Job: a seat on a welded frame for the bearing support of a ball screw, and for the plastic end-stop sleeve beside it.

Take the screw's axis as height zero, and the support's face toward the sleeve as length zero.
- The support's foot covers 0 to 35 mm along the screw and is 88 mm high. Its M6 screws are at 8 and 27 mm, 35 mm above and below the axis.
- The sleeve's foot covers -10 to 0 mm, also 88 mm high. Its M5 screws are at -5 mm, 38 mm above and below.
- Both feet stand 34 mm behind the axis.
- The frame's upright is a 60 mm tube centred at 10 mm, its face 40 mm behind the axis.

The screw's thrust is 5.4 kN either way. The seat must be true to guides fixed on the same frame. Five a year.

Feet at 34 mm and a frame at 40 mm leave 6 mm to fill, and the filling has to end up parallel to the guides. A laser-cut S235 plate welds well to the upright. It is faced to 6 mm after welding, in step with the guides' seats, so weld distortion does not tilt the screw.

The plate is 51 x 94 mm, a 3 mm margin round both feet together. All six holes are tapped through.

Thrust tips the support about the end of its foot: 5,400 x 34 = 184 N m. The farther pair of M6 screws takes about 3.1 kN each. Six millimetres of thread in the pad carries that, and the M6 holes continue into the upright's wall. Corners have a 2 mm radius.

CAD program (build123d, mm):

```python
"""Support pad: x runs along the screw and y up, both from the brief's zeros; z runs from the upright's face toward the screw."""

from collections import namedtuple
from build123d import *

TUBE = 60
FACE_Y = -TUBE / 2
SCREW_Y = -70
SUPPORT_BOLTS = 70
BK_L = 35
BK_BASE = 34
SLEEVE_FLANGES = (6, 10)
X, Y, Z = Vector(1, 0, 0), Vector(0, 1, 0), Vector(0, 0, 1)
PITCH = {3: 0.5, 4: 0.7, 5: 0.8, 6: 1, 8: 1.25, 10: 1.5, 12: 1.75, 16: 2}
CLEARANCE = {3: 3.4, 4: 4.5, 5: 5.5, 6: 6.6, 8: 9, 10: 11}
COUNTERBORE = {4: 8, 5: 9, 6: 11, 8: 14, 10: 17}


def facing(at, way, x_dir=None):
    """A place with its z along way."""
    return Plane(origin=at, z_dir=way, x_dir=x_dir or (X if abs(Vector(way).X) < 0.5 else Y)).location


def grid(xs, ys, z=0):
    return [(x, y, z) for x in xs for y in ys]


Bore = namedtuple("Bore", "kind d at along depth blind sink", defaults=(False, 0))


def bores(kind, d, points, along, depth, blind=False, sink=0):
    """Holes of one kind: drill, ream, tap, sunk (counterbored for a cap screw) or csk (countersunk)."""
    return [Bore(kind, d, Vector(p), along, depth, blind, sink) for p in points]


def tap_drill(d):
    return round(d - PITCH[d] + 0.001, 1)


def drilled_depth(hole):
    return hole.depth + (3 * PITCH[hole.d] if hole.kind == "tap" and hole.blind else 0)


def bore(holes):
    """Cuts the holes from the part that is being built."""
    cutters = []
    for h in holes:
        r = (CLEARANCE[h.d] if h.kind in ("sunk", "csk") else h.d) / 2
        mouth = {"sunk": [(COUNTERBORE.get(h.d, 0) / 2, 0), (COUNTERBORE.get(h.d, 0) / 2, h.sink), (r, h.sink)],
                 "csk": [(1.12 * h.d, 0), (r, 1.12 * h.d - r)]}.get(h.kind, [(r, 0)])
        wall, end = [*mouth, (r, h.depth)], drilled_depth(h)
        if h.kind == "tap" and h.blind:
            r = tap_drill(h.d) / 2
            wall += [(r, h.depth), (r, end)]
        outline = Wire.make_polygon([(a, 0, b) for a, b in [(0, 0), *wall, (0, end + 0.6 * r * h.blind)]])
        cutters.append(facing(h.at, h.along) * Solid.revolve(Face(outline), 360, Axis.Z))
    add(cutters, mode=Mode.SUBTRACT)


def outline(corners, holes=()):
    """A sketch through corners (x, y) or (x, y, radius), less round holes (x, y, d)."""
    with BuildSketch() as sketch:
        Polygon(*[c[:2] for c in corners], align=None)
        for x, y, r in (c for c in corners if len(c) == 3):
            fillet(sketch.vertices().sort_by_distance((x, y, 0))[0], r)
        for x, y, d in holes:
            with Locations((x, y)):
                Circle(d / 2, mode=Mode.SUBTRACT)
    return sketch.sketch


def oblong(x0, x1, y0, y1, r=0, holes=()):
    return outline([(x, y, r) if r else (x, y) for x, y in ((x0, y0), (x1, y0), (x1, y1), (x0, y1))], holes)


SUPPORT_TAPS = grid((-SUPPORT_BOLTS / 2, SUPPORT_BOLTS / 2), (8, 27))  # across the screw, along it
SUPPORT_PAD_T = FACE_Y - SCREW_Y - BK_BASE
PILLOW_SCREWS_X = (-38, 38)  # across the screw
SUPPORT_PAD_HOLES = (bores("tap", 6, [(along, across, SUPPORT_PAD_T) for across, along, _ in SUPPORT_TAPS], -Z, SUPPORT_PAD_T)
                     + bores("tap", 5, grid((-SLEEVE_FLANGES[1] / 2,), PILLOW_SCREWS_X, SUPPORT_PAD_T), -Z, SUPPORT_PAD_T))


def support_pad_outline():
    return oblong(-SLEEVE_FLANGES[1] - 3, BK_L + 3, -47, 47, 2)


sketch = support_pad_outline()
t = SUPPORT_PAD_T
holes = SUPPORT_PAD_HOLES

with BuildPart() as part:
    extrude(sketch, t, dir=Z)
    if holes:
        bore(holes)

result = part.part
```
